Clean air enters the end module of a wet-process cabinet through its roof, which also closes the module and lies under an electrical cabinet. In mm back from the cabinet's front and sideways from the module's middle, steel rails support it at depths 20–80, 1110–1170 and 1830–1890, and along the sides from −357.5 to −297.5 and from 337.5 on; the next roof begins at 367.5. A filter unit 575 square and 17 kg, with a rim of 20, sits centred at depth 679.5; its housing takes M4 x 12 screws at depth 236, ±267.5. The cabinet's M5 screws pass into the rails at depths 1860 (±310) and 1140 (0), and its cables come down at depth 1300 within a 110 hole in its floor. Acid vapour is possible; 12 a year.

Rails run under all four edges, so the roof can be one flat plate glued down on them: 1,870 x 725, routed from PVC, which the vapour doesn't harm.

The opening is 535 square, which leaves the filter's 20 mm rim to rest on and the rest of its face free to blow. At both sides the rim's outer edge lands within 50 mm of a rail, so 10 mm sheet carries the 17 kg with little bending. The same 10 mm gives the housing's M4 screws their thread, and no nuts hang in the clean air.

The cabinet's three M5 screws only pass through, in 5.5 holes, as the steel below holds them. For the cables there is a round hole of 100. It is smaller than the cabinet's 110, so they bear on plastic and never on the cut steel edge.

CAD program (build123d, mm):

```python
"""Loader roof. x = 0 is the cabinet's front, with depths along -x; y = 0 is the module's middle, and z = 0 the roof's top face."""

import math
from typing import NamedTuple
from build123d import *

PX = (1, 0, 0)
PY = (0, 1, 0)
UP = (0, 0, 1)
DOWN = (0, 0, -1)
CUT = Mode.SUBTRACT
STANDING = (Align.CENTER, Align.CENTER, Align.MIN)
CLEARANCE = {2.9: 3.4, 3: 3.4, 4: 4.5, 5: 5.5, 6: 6.6, 8: 9, 10: 11}
COUNTERBORE = {3: 6.5, 4: 8, 5: 10, 6: 11, 8: 14, 10: 18}
THREAD_PITCH = {3: 0.5, 4: 0.7, 5: 0.8, 6: 1, 8: 1.25, 10: 1.5, 12: 1.75, 16: 2}


class Bolts(NamedTuple):
    """A set of like screws: the way their heads face, and the points under their heads."""
    kind: str
    d: float
    length: float
    out: tuple
    seats: list


def span(middle, size):
    return middle - size / 2, middle + size / 2


def mid(ends):
    return (ends[0] + ends[1]) / 2


def grown(ends, by):
    return ends[0] - by, ends[1] + by


LENGTH = 5000
DEPTH = 1900
SHEET = 10
STEEL = 1.5
ROUTER_R = 3  # inside corners of routed openings
JOINTS = (735, 1545, 2355, 3530, 4265)  # where the six modules meet
MODULES = list(zip((0, *JOINTS), (*JOINTS, LENGTH)))
SHORT, MEDIUM, LONG = (MODULES[k][1] - MODULES[k][0] for k in (0, 1, 3))
POST = 60
MID_X = span(-1140, POST)
REAR_X = span(SHEET + POST / 2 - DEPTH, POST)
DUCT_D = 200
DUCT_X = -1300
FACE = 20
HOUSING_X = (-1109, -250)
HOUSING_FIXING = 100
FILTER_W = 575
FILTER_RIM = 20
LOOM_HOLE = 100
PLATE_W = 640
PLATE_T = 5


def facing(origin, way, across=None):
    """A place whose z points along way, and whose x points along across."""
    return Location(Plane(origin=origin, x_dir=across, z_dir=way))


def back(way):
    return tuple(-v for v in way)


def block(x, y, z, mode=Mode.ADD):
    with Locations((min(x), min(y), min(z))):
        Box(abs(x[1] - x[0]), abs(y[1] - y[0]), abs(z[1] - z[0]), align=Align.MIN, mode=mode)


def section_plane(x, y, z, axis):
    """The plane across a box's axis at its low end, with the box's sizes in that plane and along the axis."""
    along, u, v = {"X": (x, y, z), "Y": (y, z, x), "Z": (z, x, y)}[axis]
    origin = [min(ends) if name == axis else mid(ends) for name, ends in zip("XYZ", (x, y, z))]
    way, across = {"X": (PX, PY), "Y": (PY, UP), "Z": (UP, PX)}[axis]
    return Plane(origin, across, way), abs(u[1] - u[0]), abs(v[1] - v[0]), abs(along[1] - along[0])


def rounded(x, y, z, axis, radius, mode=Mode.ADD):
    plane, u, v, length = section_plane(x, y, z, axis)
    with BuildSketch(plane) as outline:
        RectangleRounded(u, v, radius)
    extrude(outline.sketch, amount=length, mode=mode)


def pocket(x, y, z, axis, radius=ROUTER_R):
    rounded(x, y, z, axis, radius, CUT)


def rod(d, length, way=UP, *starts, mode=Mode.ADD):
    with Locations(*[facing(start, way) for start in starts or [(0, 0, 0)]]):
        Cylinder(d / 2, length, align=STANDING, mode=mode)


def bore(d, length, way=UP, *starts):
    rod(d, length, way, *starts, mode=CUT)


def drilled(*sets, sunk=0):
    """Clearance holes, with counterbores that rise by sunk over the heads' seats."""
    for bolts in sets:
        bore(CLEARANCE[bolts.d], bolts.length, back(bolts.out), *bolts.seats)
        if sunk:
            bore(COUNTERBORE[bolts.d] + 4 * (bolts.kind == "Flanged"), sunk, bolts.out, *bolts.seats)


def tapped(*sets):
    """Threads at the major diameter, or pilot holes for tapping screws."""
    for bolts in sets:
        bore(2.3 if bolts.kind == "Tapping" else bolts.d, bolts.length + math.ceil(3.5 * THREAD_PITCH.get(bolts.d, 0.5)), back(bolts.out), *bolts.seats)


def housing_fixings(length):
    """At each of these y a housing is hooked in behind and screwed down in front."""
    return grown(span(0, length), -HOUSING_FIXING)


def housing_screws(length):
    return Bolts("Pan", 4, 12, UP, [(HOUSING_X[1] + 14, y, STEEL) for y in housing_fixings(length)])


CABINET_SCREWS = Bolts("Cap", 5, 25, UP, [(mid(REAR_X), y, STEEL + PLATE_T) for y in span(0, PLATE_W - 20)])  # into the rear top rail
CABINET_FRONT_SCREW = Bolts("Button", 5, 20, UP, [(mid(MID_X), 0, STEEL)])  # through the roof into the middle top rail
length = SHORT
filter_length = FILTER_W
y = (SHEET - SHORT / 2, SHORT / 2)
duct = None

with BuildPart() as plate:
    block((REAR_X[0], -FACE), y or span(0, length), (-SHEET, 0))
    pocket(span(mid(HOUSING_X), FILTER_W - 2 * FILTER_RIM), span(0, filter_length - 2 * FILTER_RIM), (-SHEET, 0), "Z")
    tapped(housing_screws(length))
    if duct is None:
        drilled(CABINET_SCREWS, CABINET_FRONT_SCREW)
        bore(LOOM_HOLE, SHEET, DOWN, (DUCT_X, 0, 0))  # cables come down here
    else:
        bore(DUCT_D, SHEET, DOWN, (DUCT_X, duct, 0))

result = plate.part
```
